This is the torso-side half of a toy robot's hollow right shoulder. A child turns the shoulder on its hub, and it must then hold its pose.

Datum: the shoulder's axis and the seam between its halves, with depth measured from the seam toward the torso.

- **Torso:** its bearing pad ends at depth 11.7.
- **Hub:** a 7.5 journal ends in a shoulder at 8.1. From there a 4.8 spigot goes on to 1.0, where a screw with an 8 mm head holds a spring of 7 outside diameter. At 5.6 long the spring gives 21 N.
- **Upper arm:** its hexagonal neck, 14 across flats, enters from below on the seam. A flange 16.4 across and 1.3 thick lies from 10.7 to 9.4 below the axis.
- **Outer half:** it has two screw bosses 6.8 to either side and 5.2 below the axis, and pegs of 2 mm 8.8 to either side and 5.6 above. The bosses take 2.3 screws with 4.4 heads, and each ends in a spigot 3.8 across that reaches 1.0 past the seam into this half.

The drawings show a gabled block about 24 x 26 with a round disc front and back. A 90 N pull on the arm must not free it. One per toy, 200,000 a year.

The hub and its spring set the core of this shell. A 7.7 mm socket takes the journal and ends in a 1.5 mm web at depth 8.1. The web has a 5 mm hole for the spigot. The spring bears on its other face, at 6.6, which leaves exactly the 5.6 mm that gives 21 N. The web is thus clamped between hub and spring, and that friction holds the pose.

The floor is 1.5 thick and has half of a hexagon 14.1 across flats. It closes under the arm's flange with 0.2 of clearance. The flange overlaps the flats by 1.15 mm, so a pull is held by shape, and the hexagon stops the arm from turning.

Screws enter from this side, where the torso hides them. Their wells lie just above the arm's flange, and two sockets take the pegs.

ABS suits the thin walls and the impacts. The shell is moulded with its opening at the seam, and core pins from both mould halves meet at the web. The face stops at 11.3, 0.4 clear of the torso's pad.

CAD program (build123d, mm):

```python
"""Right shoulder inner."""

import math
from build123d import *

def both(*half):
    """A symmetric outline from its +u half."""
    return [*half, *[(-p[0], *p[1:]) for p in reversed(half) if p[0]]]


def oblong(u0, u1, v0, v1, *radius):
    return [(u0, v0, *radius), (u1, v0, *radius), (u1, v1, *radius), (u0, v1, *radius)]


def gable(half, low, high):
    """The outline of a house with a rounded roof."""
    return both((half - 1, low, 1.6), (half, low + 0.3 * (high - low)), (half, high - 3.6, 2), (half - 6, high, 9))


def around(radius, degrees, centre=(0, 0)):
    return (centre[0] + radius * math.cos(math.radians(degrees)), centre[1] + radius * math.sin(math.radians(degrees)))


LATERAL, LEFT, RIGHT = Plane.YZ, 1, -1  # the seam's plane: outlines in (y, z)
LEVEL = Plane.XY  # the opening for the arm's neck: outlines in (x, y)
OUTER, INNER = 1, -1  # halves of a limb, as on the left side
SHOULDER_X = 40.5
WALL = 1.5
DRAFT = 1
PIN_DRAFT = 0.6
FAR = 30  # clear of the crown of any shell
PLAY, GAP = 0.1, 0.2  # a side in a moulded bearing, and between mouldings that pass each other
LEAD_IN = 0.3
PILOT_D, CLEAR_D, BOSS_D, WELL_D, TUBE_D = 1.8, 2.5, 4.8, 5, 7.2
SPIGOT_D, SPIGOT_H, SCREW_SEAT = 3.8, 1, 2.5  # the head bears SCREW_SEAT from the seam
PEG_D, PEG_H, PEG_POST_D, PEG_SOCKET_D = 2, 2.5, 2.8, 4.2
GROOVE_DEPTH = 0.3
SEAM_W = 0.4
WEDGE_FLOOR = -12.4  # right shoulder
WEDGE_OUTER = [(0, gable(11.8, WEDGE_FLOOR, 13.2), 0), (8.6, gable(11.5, WEDGE_FLOOR + 0.1, 12.4), 0), (11.3, gable(11.2, -10.4, 11.7), 0),
               (12.6, gable(11, -5.6, 11.3), 0), (15.2, gable(10.6, -3.4, 10.5), 0), (16.3, gable(9.6, 1, 9.3), 0)]
WEDGE_INNER = [(0, gable(11.8, WEDGE_FLOOR, 13.2), 0), (4, gable(11.7, WEDGE_FLOOR + 0.05, 13.1), 0),
               (9.4, gable(11.4, WEDGE_FLOOR + 0.15, 12.3), 0), (11.3, gable(10.4, -10.2, 10.8), 0)]
DISC_Z = -4.4
DISC = [(0, 9.6), (10.3, 9.4), (10.2, 13, 0.6), (9.1, 13.2), (8.4, 14.7, 0.7), (0, 15.4)]  # (radius, y): front and back
DISC_ROOM = [(0, 8), (6.4, 8), (6.2, 13.2), (0, 13.7)]
GILL_Z, GILL_PITCH, GILLS = 0.2, 2.7, 3
GILL_HALF, GILL_W, GILL_STEP = 6.5, 1.6, 0.3
LOW_GILLS = [(-7, 12.7), (-9.4, 12.1)]  # height and level
EAVE_Z = 8  # a groove along the front and the back
DRUM_FLOOR = -10.5  # left shoulder
SHOULDER_FACE = 11.3  # from the seam to the face toward the torso
SHOULDER_SCREWS = {LEFT: [(8.2, -1)], RIGHT: [(-6.8, -5.2), (6.8, -5.2)]}
SHOULDER_PEGS = {RIGHT: [(-8.8, 5.6), (8.8, 5.6)], LEFT: [(-10, -1), (0, 10.8)]}
SOCKET_BOSS_D = 10.4
ARM_NECK_AF = 14
HUB_JOURNAL_D = 7.5
HUB_SEAT_X = 32.4
HUB_SPIGOT_D = 4.8


def outline_edges(points, inset=0.0):
    """The lines and arcs through points, moved inward by inset."""
    spots = [Vector(p[0], p[1]) for p in points]
    following = spots[1:] + spots[:1]
    hand = math.copysign(1, sum(a.cross(b).Z for a, b in zip(spots, following)))
    corners = []
    for k, point in enumerate(points):
        come, go = (spots[k] - spots[k - 1]).normalized(), (following[k] - spots[k]).normalized()
        half = math.atan2(come.cross(go).Z, come.dot(go)) / 2
        left = Vector(-come.Y - go.Y, come.X + go.X).normalized()
        tip = spots[k] + left * (hand * inset / math.cos(half))
        if len(point) < 3:
            corners.append([tip])
            continue
        radius = max(point[2] - inset * hand * math.copysign(1, half), 0.2)
        run, bulge = radius * math.tan(abs(half)), math.copysign(radius / math.cos(half) - radius, half)
        corners.append([tip - come * run, tip + left * bulge, tip + go * run])
    edges = []
    for here, then in zip(corners, corners[1:] + corners[:1]):
        if len(here) > 1:
            edges.append(Edge.make_three_point_arc(*here))
        edges.append(Edge.make_line(here[-1], then[0]))
    return edges


def outline(points, inset=0.0):
    return Wire(outline_edges(points, inset))


def stack(plane, levels, side=1):
    """A faceted solid through levels of (height, outline, inset)."""
    return Solid.make_loft([plane.offset(side * h) * outline(points, inset) for h, points, inset in levels], ruled=True)


def prism(plane, points, start, end, draft=DRAFT, inset=0.0):
    """An outline drawn from one height to another; it narrows by draft on the way."""
    return stack(plane, [(start, points, inset), (end, points, inset + abs(end - start) * math.tan(math.radians(draft)))])


def pin(plane, at, d, start, end, draft=PIN_DRAFT):
    """A round post or core pin, d across at start; it narrows by draft on the way."""
    foot = Plane(plane.from_local_coords((*at, start)), plane.x_dir, plane.z_dir * math.copysign(1, end - start))
    length = abs(end - start)
    if not draft:
        return Solid.make_cylinder(d / 2, length, foot)
    return Solid.make_cone(d / 2, d / 2 - length * math.tan(math.radians(draft)), length, foot)


def turned(profile, origin, direction):
    """A profile of (radius, length) revolved about an axis."""
    return Plane(origin, z_dir=direction) * Solid.revolve(Plane.XZ * Face(outline(profile)), 360, Axis.Z)


def bore(plane, at, d, start, end, draft=0.0, mouths=1):
    """A hole with a lead-in at its start, or at both ends."""
    r, length = d / 2, abs(end - start)
    far = [(r, length - LEAD_IN), (r + LEAD_IN, length)] if mouths == 2 else [(r - length * math.tan(math.radians(draft)), length)]
    return turned([(0, 0), (r + LEAD_IN, 0), (r, LEAD_IN), *far, (0, length)], plane.from_local_coords((*at, start)),
                  plane.z_dir * (end - start))


def peg(plane, at, d, start, end, draft=0.0):
    """A post with a lead-in at its end."""
    length = abs(end - start)
    r = d / 2 - length * math.tan(math.radians(draft))
    return turned([(0, 0), (d / 2, 0), (r, length - LEAD_IN), (r - LEAD_IN, length), (0, length)], plane.from_local_coords((*at, start)),
                  plane.z_dir * (end - start))


def half_turned(plane, profile, axis, side):
    """An outline in a parting plane, revolved to one side about an axis that lies in that plane."""
    solid = Solid.revolve(plane * Face(outline(profile)), 180, axis)
    return solid if plane.to_local_coords(solid.center()).Z * side > 0 else solid.rotate(axis, 180)


def well(plane, at, side):
    """What is cut for a screw's head and shank, and for the spigot of the boss opposite."""
    return [pin(plane, at, WELL_D, side * SCREW_SEAT, side * FAR, -PIN_DRAFT), pin(plane, at, CLEAR_D, 0, side * (SCREW_SEAT + 1), 0),
            bore(plane, at, SPIGOT_D + 1.5 * PLAY, 0, side * SPIGOT_H)]


def shell(plane, side, outer, room, threaded, screws, pegs=()):
    """A half shell, outer less room. The threaded half has bosses with spigots and pegs; the other, wells and sockets."""
    far = side * FAR
    with BuildPart() as hollow:
        add(room)
        add([pin(plane, at, BOSS_D if threaded else TUBE_D, 0, far, -PIN_DRAFT) for at in screws], mode=Mode.SUBTRACT)
        for at in pegs:
            add(pin(plane, at, PEG_POST_D if threaded else PEG_SOCKET_D, 0, far, -PIN_DRAFT), mode=Mode.SUBTRACT)
        for at in screws if threaded else pegs:
            add((pin(plane, at, PILOT_D, 0, far) if threaded else bore(plane, at, PEG_D + GAP, 0, far, PIN_DRAFT)) & room)
    with BuildPart() as half:
        add(outer)
        add(hollow.part, mode=Mode.SUBTRACT)
        if threaded:
            add([pin(plane, at, SPIGOT_D, 0, -side * SPIGOT_H, 0) - pin(plane, at, PILOT_D, side, -far, 0) for at in screws])
            for at in pegs:
                add(peg(plane, at, PEG_D, 0, -side * PEG_H))
        else:
            add([cut for at in screws for cut in well(plane, at, side)], mode=Mode.SUBTRACT)
    return half.part


def hexagon(across):
    return [around(across / math.sqrt(3), 30 + 60 * k) for k in range(6)]


def shoulder_floor(arm):
    return DRUM_FLOOR if arm == LEFT else WEDGE_FLOOR


def shoulder_opening(arm):
    return prism(LEVEL, hexagon(ARM_NECK_AF + PLAY), shoulder_floor(arm) - 1, shoulder_floor(arm) + WALL + 0.8, 0)


def hollowed(levels):
    """The levels of the room inside a faceted shell."""
    top = levels[-1][0] - WALL
    kept = [level for level in levels if level[0] < top - 0.5]
    (h0, p0, i0), (h1, p1, i1) = levels[len(kept) - 1], levels[len(kept)]
    t = (top - h0) / (h1 - h0)
    last = (top, [tuple(a + (b - a) * t for a, b in zip(p, q)) for p, q in zip(p0, p1)], i0 + (i1 - i0) * t)
    return [(h * top / levels[-1][0] if h > top - 4 and h < top else h, points, inset + WALL) for h, points, inset in [*kept, last]]


def shoulder_half(arm, half, outer, room):
    """Either half of either shoulder. The inner one sits on the hub's journal and takes the spring under the hub screw's head."""
    side = arm * half
    seat, back = (side * (SHOULDER_X - x) for x in (HUB_SEAT_X, HUB_SEAT_X + WALL))
    if half == INNER:
        room = room - pin(LATERAL, (0, 0), SOCKET_BOSS_D, back, side * FAR, -DRAFT)
    with BuildPart() as shoulder:
        add(shell(LATERAL, side, outer, room, half == OUTER, SHOULDER_SCREWS[arm], SHOULDER_PEGS[arm]))
        add(shoulder_opening(arm), mode=Mode.SUBTRACT)
        if half == INNER:
            add(bore(LATERAL, (0, 0), HUB_JOURNAL_D + GAP, side * SHOULDER_FACE, seat, PIN_DRAFT), mode=Mode.SUBTRACT)
            add(pin(LATERAL, (0, 0), HUB_SPIGOT_D + 2 * PLAY, 0, side * FAR, 0), mode=Mode.SUBTRACT)
    return shoulder.part


half = INNER

side, levels = RIGHT * half, WEDGE_OUTER if half == OUTER else WEDGE_INNER
across = Axis((0, 0, DISC_Z), (0, 1, 0))
with BuildPart() as outer:
    add(stack(LATERAL, levels, side))
    eave = prism(LATERAL, oblong(-FAR, FAR, EAVE_Z - SEAM_W / 2, EAVE_Z + SEAM_W / 2), 0, side * levels[-1][0], -PIN_DRAFT)
    add(eave - stack(LATERAL, [(h, points, GROOVE_DEPTH) for h, points, _ in levels], side), mode=Mode.SUBTRACT)
    add([half_turned(LATERAL, [(way * p[1], DISC_Z + p[0], *p[2:]) for p in DISC], across, side) for way in (1, -1)])
    if half == OUTER:
        for z, face in [*((GILL_Z + k * GILL_PITCH, levels[-1][0] + k * GILL_STEP) for k in range(GILLS)), *LOW_GILLS]:
            gill = oblong(-GILL_HALF, GILL_HALF, z - GILL_W / 2, z + GILL_W / 2, 0.6)
            add(prism(LATERAL, gill, side * (face - WALL), side * face, 5))
with BuildPart() as room:
    add(stack(LATERAL, hollowed(levels), side))
    add([half_turned(LATERAL, [(way * y, DISC_Z + r) for r, y in DISC_ROOM], across, side) for way in (1, -1)])

result = shoulder_half(RIGHT, half, outer.part, room.part)
```
